Two side plates of a robot's forearm must stand 38 mm apart, face to face, and this part holds them at that distance at four places in each arm. At each place an M4 screw comes through a 4.5 mm hole in either plate, enters by 8 to 8.5 mm and clamps with up to 4 kN; the nearest edge of a plate is 6.5 mm from the hole's centre, and cables run between the plates. With two arms a robot, 800 are needed a year, for use in dry rooms.

The length does the work here: all the spacers in an arm must match, or the plates twist when the screws are tightened. I turn them from aluminium 6061-T6 bar to 38 mm and tap both ends in line.

A diameter of 9 mm stays inside the plates' edges and leaves room for the cables. After the 0.4 mm chamfer, the ring that bears on a plate runs from 4.5 to 8.2 mm, or 37 mm². At 4 kN that is about 108 MPa, well below the alloy's yield.

The threads are 11 mm deep, so a screw that enters by 8.5 mm doesn't bottom. The drill goes 2.1 mm further for the tap, which leaves about 12 mm solid in the middle. The tumbled surface stays bare, since the rooms are dry.

CAD program (OpenSCAD, mm):

```openscad
// Forearm spacer.

$fn = 96;

M = 4;
PITCH = 0.7;
LEAD_IN = 0.4;
PLATE_IN = 19;
SPACER_D = 9;
SPACER_THREAD = 11;

eps = 0.01;

module drilled(d, depth) {
    translate([0, 0, -depth])
        cylinder(d = d, h = depth + eps);
}

module tapped(m, pitch, depth) {
    drilled(m, depth);
    drilled(m - pitch, depth + 3 * pitch);
}

module spacer_body() {
    r = SPACER_D / 2;
    rotate_extrude()
        polygon([
            [0, -PLATE_IN],
            [r - LEAD_IN, -PLATE_IN],
            [r, -PLATE_IN + LEAD_IN],
            [r, PLATE_IN - LEAD_IN],
            [r - LEAD_IN, PLATE_IN],
            [0, PLATE_IN]
        ]);
}

difference() {
    spacer_body();
    for (turn = [180, 0])
        rotate([turn, 0, 0])
            translate([0, 0, PLATE_IN])
                tapped(M, PITCH, SPACER_THREAD);
}
```
